We need the piece that keeps the still head of an oscillating knife from turning while its barrel is steered. It hangs under an aluminium lug and enters a fixed fork on the machine.

Datum: the base plate's underside and the barrel's axis. The lug's roof is 3 mm thick, with its lower face 7 mm above the datum. It spans 23.5 to 29 mm from the axis and is 18 mm wide. A web 11 mm wide ends at 23.5 mm. The roof has two 3.4 mm holes, 26.25 mm out and 5 mm either side of the centre line, with room for screw heads on top.

The fork takes a 5 mm tongue. Its slot lies 24 to 29 mm from the axis and runs from 0.5 to 4.5 mm below the datum. Side load is 15 N, with vibration at about 200 Hz and paper dust. 300 a year.

Fifteen newtons is little: on a tongue 4 mm long, 5 wide and 3.3 deep it bends the root to about 3 MPa. What counts is rubbing in the fork under vibration, so the key is 303 stainless and not part of the aluminium lug.

The body fills the space under the roof, 5.5 x 18 x 7 mm, and backs onto the web. Two M3 threads run through it at 5 mm either side of the centre, so the screws come from above and the tongue between them stays whole. They leave 1.25 mm of wall on each long side.

The tongue sits 0.4 mm outward of the body's middle. It spans 24.65 to 28.65 mm from the axis, inside the fork's slot, and ends 1.2 mm above its floor.

It is milled from below: tongue, outline and holes in one set-up, then faced off its carrier. The lower ends have 1.5 mm bevels.

The model, in build123d:

```python
"""Lug key. The origin lies level with the base plate's underside, 26.25 mm out from the barrel's axis; -X points outward and +Z up."""

from build123d import *

BASE_H = 10
LUG_END = -29
LUG_STEP = -23.5
LUG_W = 18
LUG_ROOF = 3
LUG_KEY_L = LUG_STEP - LUG_END
LUG_KEY_H, LUG_KEY_BEVEL = BASE_H - LUG_ROOF, 1.5
LUG_SCREW_Y = 5
TONGUE_L, TONGUE_W, TONGUE_H, TONGUE_SHIFT = 4, 5, 3.3, -0.4  # enters the host's anti-turn fork
UP = (Align.CENTER, Align.CENTER, Align.MIN)
DOWN = (Align.CENTER, Align.CENTER, Align.MAX)

with BuildPart() as key:
    Box(LUG_KEY_L, LUG_W, LUG_KEY_H, align=UP)
    chamfer(key.edges().filter_by(Axis.X).group_by(Axis.Z)[0], LUG_KEY_BEVEL)
    with Locations((TONGUE_SHIFT, 0, 0)):
        Box(TONGUE_L, TONGUE_W, TONGUE_H, align=DOWN)
    with Locations((0, -LUG_SCREW_Y), (0, LUG_SCREW_Y)):
        Hole(3 / 2)

result = key.part
```
